This is the middle tier of a desk robot's body. It carries both arm servos and the battery. Measure from the middle of its underside: x left, y back, z up.

The tiers above and below have a 104 x 84 outline, R5 corners and 2 mm walls. Four M3 screws pass down through the upper tier and this one, into threaded inserts in the top of the lower, at x ±24, y ±36.5. The lower tier's locating tongues rise 2.4 mm just inside the side walls and near the corners.

The servos are standard ones, 40 x 20 mm, lying across the body with shafts outward at y -10, z 15 and case middles at y 0. Their gear decks lie at x ±57 and their flanges' outer faces at x ±50; the holes are on 48 x 10. Four ST2.2 screws a side go in from outside, through the flange, and bite in a printed yoke behind it. Each flange end has a gusset 6 long and 1.5 high on its outer face. The cases reach in to x ±20.5. A stalled arm gives 0.54 N m.

The battery is 30 x 60 x 16 mm and weighs 54 g. Four servo leads rise at y -34, within 12 mm of the middle. Fifty a year, used indoors.

Flange and gear deck are 7 mm apart, so each side needs 7 mm of material round its servo. I keep the wall at 2 mm and add a 5 mm pad outside, 56 x 28. The windows leave 0.3 mm a side, and the screw heads are sunk 2 mm. Reliefs inside the wall clear the gussets.

The servo cases leave 41 mm between them, which is room for the battery. Its shelf is 33.8 mm wide, so 3.6 mm stays free on each side. A 2.6 mm kerb locates the pack, and a waist in the shelf lets a 12 mm strap go round both. The leads rise through a 28 x 7 window at the front.

The tier is 30 mm high, enough for the pads and for the pack on its 2 mm floor. It is printed in PLA, upright, with the shelf on the bed, so the shelf needs no support; only the tops of the windows and of the holes beside them do. The groove above the pads has a sloping roof for the same reason.

The model, in CadQuery:

```python
"""Spacer."""

import cadquery as cq

PLAY = 0.3  # a side, between two printed pieces
LEAD_IN = 0.4
SEAM = 0.3  # chamfer on each tier's lower edge
M3_HOLE = 3.4
SMALL_HOLE, SMALL_HEAD_HOLE = 2.5, 4.6  # for ST2.2 screws
SERVO_L = 40.0
SERVO_W = 20.0
FLANGE_Z = 27.0
FLANGE_T = 2.5
FLANGE_PITCH = (48.0, 10.0)
FLANGE_TOP = FLANGE_Z + FLANGE_T
RELIEF_L, RELIEF_W, RELIEF_H = 7.6, 3.0, 2.2  # for a gusset, in each face that an ear lies on
DECK_Z = 36.5
SEAT_H = DECK_Z - FLANGE_TOP  # a seat this thick brings the gear deck flush
WINDOW_L, WINDOW_W = SERVO_L + 0.6, SERVO_W + 0.6
MOUNT_L = 56.0
WIDTH, DEPTH, CORNER_R, WALL = 104.0, 84.0, 5.0, 2.0
BASE_H = 38.0
SPACER_H = 30.0
COLUMN_R = 4.5
TIER_X = 24.0
TIER_Y = 36.5
TONGUE_H, TONGUE_T, TONGUE_END, SHORT_TONGUE = 2.4, 1.4, 12.0, 10.0  # locate the tier above
PAD_H, PAD_T, PAD_R, PAD_SINK = 28.0, SEAT_H - WALL, 1.2, 2.0
SHOULDER_Z = BASE_H + SPACER_H / 2  # a servo lies behind each pad
BAND_GROOVE = 0.4  # line round the spacer, level with the pads
PACK_W = 30.0
PACK_L = 60.0
PACK_Y = 1.0
SHELF_T, KERB_T, KERB_H, LEAD_WINDOW = 2.0, 1.6, 2.6, (28.0, 7.0)
SHELF_W = PACK_W + 2 * (PLAY + KERB_T)
BAND_W = 12.0
SIDES = (1, -1)  # the robot's left, then its right


def grid(pitch, middle=(0, 0)):
    """The four corners of a hole pattern."""
    return [(middle[0] + i * pitch[0] / 2, middle[1] + j * pitch[1] / 2) for i in (-1, 1) for j in (-1, 1)]


TIER_SCREWS = grid((2 * TIER_X, 2 * TIER_Y))


def tier_columns():
    """Sections of the four columns that the tier screws pass through."""
    return (
        cq.Sketch()
        .push(TIER_SCREWS)
        .circle(COLUMN_R)
        .push(grid((2 * TIER_X, 2 * TIER_Y + COLUMN_R)))
        .rect(2 * COLUMN_R, COLUMN_R)
        .clean()
    )


def gusset_section(length, height):
    """Both gussets of a standard servo's flange, or their reliefs: x runs along the case from its middle, y from the flange toward the shaft."""
    return [(-SERVO_L / 2 - length, 0), (SERVO_L / 2 + length, 0), (SERVO_L / 2, height), (-SERVO_L / 2, height)]


def tier_ring(height):
    """Walls and columns of a body tier."""
    cavity = (
        cq.Workplane()
        .rect(WIDTH - 2 * WALL, DEPTH - 2 * WALL)
        .extrude(height)
        .edges("|Z")
        .fillet(CORNER_R - WALL)
    )
    ring = (
        cq.Workplane()
        .rect(WIDTH, DEPTH)
        .extrude(height)
        .edges("|Z")
        .fillet(CORNER_R)
        .faces("<Z")
        .edges()
        .chamfer(SEAM)
        .cut(cavity)
        .union(cq.Workplane().placeSketch(tier_columns()).extrude(height))
    )
    # Tongues on 45 degree corbels locate the next tier: one on each side wall, two in front and two behind
    reach, short_x = PLAY + TONGUE_T, WIDTH / 2 - TONGUE_END - SHORT_TONGUE / 2
    section = [
        (0, 0),
        (-PLAY, 0),
        (-PLAY, TONGUE_H - LEAD_IN),
        (-PLAY - LEAD_IN, TONGUE_H),
        (-reach, TONGUE_H),
        (-reach, -1),
        (0, -1 - reach),
    ]
    for plane, x, half, length in (
        ("XZ", 0, WIDTH / 2, DEPTH - 2 * TONGUE_END),
        *(("YZ", side * short_x, DEPTH / 2, SHORT_TONGUE) for side in SIDES),
    ):
        for end in SIDES:
            tongue = (
                cq.Workplane(plane, origin=(x, 0, 0))
                .polyline([(end * (half - WALL + u), height + v) for u, v in section])
                .close()
                .extrude(length / 2, both=True)
            )
            ring = ring.union(tongue)
    return ring


# The groove's roof slopes, so that no support touches the outside
core = (
    cq.Workplane(origin=(0, 0, PAD_H))
    .rect(WIDTH + 2 * BAND_GROOVE, DEPTH + 2 * BAND_GROOVE)
    .extrude(SPACER_H - PAD_H)
    .edges("|Z")
    .fillet(CORNER_R + BAND_GROOVE)
    .faces("<Z")
    .edges()
    .chamfer(2 * BAND_GROOVE)
)
groove = (
    cq.Workplane(origin=(0, 0, PAD_H))
    .rect(WIDTH + 2 * WALL, DEPTH + 2 * WALL)
    .extrude(2 * BAND_GROOVE)
    .cut(core)
)
spacer = tier_ring(SPACER_H).cut(groove)

# Shoulder pads, each with the window and hole pattern of a standard servo
for side in SIDES:
    pad = (
        cq.Workplane(origin=(side * (WIDTH - WALL + PAD_T) / 2, 0, 0))
        .rect(SEAT_H, MOUNT_L)
        .extrude(PAD_H)
        .faces(">X" if side > 0 else "<X")
        .edges("|Z")
        .fillet(PAD_R)
    )
    face = cq.Plane(
        origin=(side * (WIDTH / 2 + PAD_T), 0, SHOULDER_Z - BASE_H), xDir=(0, 1, 0), normal=(side, 0, 0)
    )
    window = cq.Workplane(face).rect(WINDOW_L, WINDOW_W).extrude(-SEAT_H)
    lead_in = (
        cq.Workplane(face)
        .workplane(offset=-SEAT_H)
        .rect(WINDOW_L + 2 * LEAD_IN, WINDOW_W + 2 * LEAD_IN)
        .workplane(offset=LEAD_IN)
        .rect(WINDOW_L, WINDOW_W)
        .loft(ruled=True)
    )
    # Reliefs for the servo's gussets, inside the wall
    inside = cq.Plane(
        origin=(side * (WIDTH / 2 + PAD_T - SEAT_H), 0, SHOULDER_Z - BASE_H), xDir=(0, 1, 0), normal=(0, 0, -side)
    )
    reliefs = (
        cq.Workplane(inside)
        .polyline(gusset_section(RELIEF_L, RELIEF_H))
        .close()
        .extrude(RELIEF_W / 2, both=True)
    )
    spacer = spacer.union(pad).cut(window).cut(lead_in).cut(reliefs)
    # The four flange screws are sunk, and driven from outside
    spacer = (
        spacer.copyWorkplane(cq.Workplane(face))
        .pushPoints(grid(FLANGE_PITCH))
        .cboreHole(SMALL_HOLE, SMALL_HEAD_HOLE, PAD_SINK, SEAT_H)
    )

# Battery shelf from wall to wall, with a kerb round the pack, a window for the leg leads and a waist for the strap
lead_window = (
    cq.Workplane(origin=(0, PACK_Y - PACK_L / 2 - PLAY - KERB_T - LEAD_WINDOW[1] / 2, 0))
    .rect(*LEAD_WINDOW)
    .extrude(SHELF_T + KERB_H)
    .edges("|Z")
    .fillet(WALL)
)
waist = (
    cq.Workplane()
    .pushPoints([(side * (PACK_W + SHELF_W) / 2, PACK_Y) for side in SIDES])
    .rect(SHELF_W, BAND_W + 2 * PLAY)
    .extrude(SHELF_T + KERB_H)
)
pack = (
    cq.Workplane(origin=(0, PACK_Y, SHELF_T))
    .rect(PACK_W + 2 * PLAY, PACK_L + 2 * PLAY)
    .extrude(KERB_H)
)
shelf = (
    cq.Workplane()
    .rect(SHELF_W, DEPTH - WALL)
    .extrude(SHELF_T + KERB_H)
    .cut(lead_window)
    .cut(waist)
    .cut(pack)
)
spacer = (
    spacer.union(shelf)
    .copyWorkplane(cq.Workplane(origin=(0, 0, SPACER_H)))
    .pushPoints(TIER_SCREWS)
    .cskHole(M3_HOLE, M3_HOLE + 2 * SEAM, 90, SPACER_H)
)

result = spacer
```
